A drone's battery and two warm modules sit on one floor in the nose. Sizes in mm: x from the centre plane, y from the nose, z from the belly.

- The floor rests on foam ribs, tops at z = 26, at y = 78, 120 and 220.
- Battery: 600 g, 44 wide, from y = 43 to 189. Its front end is held by the body.
- A strap 20 wide goes round battery and floor at y = 176.
- A removable stop behind the battery takes 30 N aft in a throw. Its M4 T-nut, barrel 5.5 and 6.8 long, is centred at y = 201. The nut sits in a plywood disc, 22 across and 4 thick, glued under the floor.
- Speed controller, 26 × 60, at x = 43, y = 192. Video transmitter, 26 × 36, at x = −43, y = 182. Both need air from below.
- A cross frame, front face at y = 288.5 and 3 thick, has a mortise 24.3 × 3.3 on the centre line.
- Free half width inside the body: 22 at y = 62, 40 at y = 98, 58 at y = 158.
- Build rate: 500 a year.

Everything here is flat and lies on ribs, so a plate is enough: 3 mm plywood, laser cut.

The outline stays inside the body. From y = 98 to 142 it leaves at least 11 mm free at each side, where air gets down beneath the floor. It is about 36 mm wide at the front, 58 mm beside the battery's middle, and 112 mm from about y = 160, where the two modules need the full width. It then narrows to 84 mm and butts against the cross frame, so the 30 N of a throw goes into the frame over a broad edge. A tenon 24 mm wide and 3 mm long locates it in the mortise.

The strap passes two slots, 3.4 × 23 mm, close beside the battery. The T-nut gets a 5.9 mm hole; floor and disc together are 7 mm thick, so its 6.8 mm barrel stays below the stop. Under each module a 14 × 44 mm opening lets air reach its base, and the module still rests on wood at both sides. The transmitter is the shorter one and covers only the front 30 mm of its opening. Three more openings lie on the centre line, the largest 60 × 48 mm behind the stop.

CAD program (build123d, mm):

```python
"""Battery tray. Carries the pack, and beside it the speed controller and the video transmitter. x and y are the brief's; z = 0 is the tray's underside, 26 above the belly."""

from build123d import *

GLUE, CUT_PLAY = 0.05, 0.15  # bond line; room on each side in a laser-cut seat
STRAP_W = 20
PLY = 3
BATTERY, BATTERY_Y, BATTERY_STRAP_Y, BATTERY_STOP = (44, 146, 44), 116, 176, (36, 24, 6)
STOP_Y = BATTERY_Y + BATTERY[1] / 2 + BATTERY_STOP[1] / 2 + 0.2
FORMER_Y = 290
TENON_W = 24
BATTERY_TRAY = ((18, 62), (29, 98), (29, 142), (56, 158), (56, 226), (42, 240), (42, FORMER_Y - PLY / 2))  # half width, y
VTX_AT = (-43, 182)
ESC_AT = (43, 192)
T_NUTS = {3: (4.2, 9, 3.5), 4: (5.5, 15, 6.8)}  # by thread: barrel diameter, flange diameter, barrel length

rear = BATTERY_TRAY[-1][1]
with BuildPart() as part:
    with BuildSketch() as plan:
        Polygon(*BATTERY_TRAY, *((-x, y) for x, y in BATTERY_TRAY[::-1]), align=None)
        fillet(plan.vertices().filter_by_position(Axis.Y, 0, rear - 1), 6)
        with Locations((0, rear)):
            Rectangle(TENON_W, 2 * PLY)
        with Locations(*((way * (BATTERY[0] / 2 + 1.5), BATTERY_STRAP_Y) for way in (1, -1))):
            RectangleRounded(3.4, STRAP_W + 3, 1.2, mode=Mode.SUBTRACT)  # strap
        with Locations((0, STOP_Y)):
            Circle(T_NUTS[4][0] / 2 + CUT_PLAY + GLUE, mode=Mode.SUBTRACT)
        for x, y, w, length in ((0, 99, 20, 28), (0, 145, 20, 36), (0, 254, 60, 48), (*ESC_AT, 14, 44), (VTX_AT[0], ESC_AT[1], 14, 44)):
            with Locations((x, y)):
                RectangleRounded(w, length, 6, mode=Mode.SUBTRACT)
    extrude(amount=PLY)

result = part.part
```
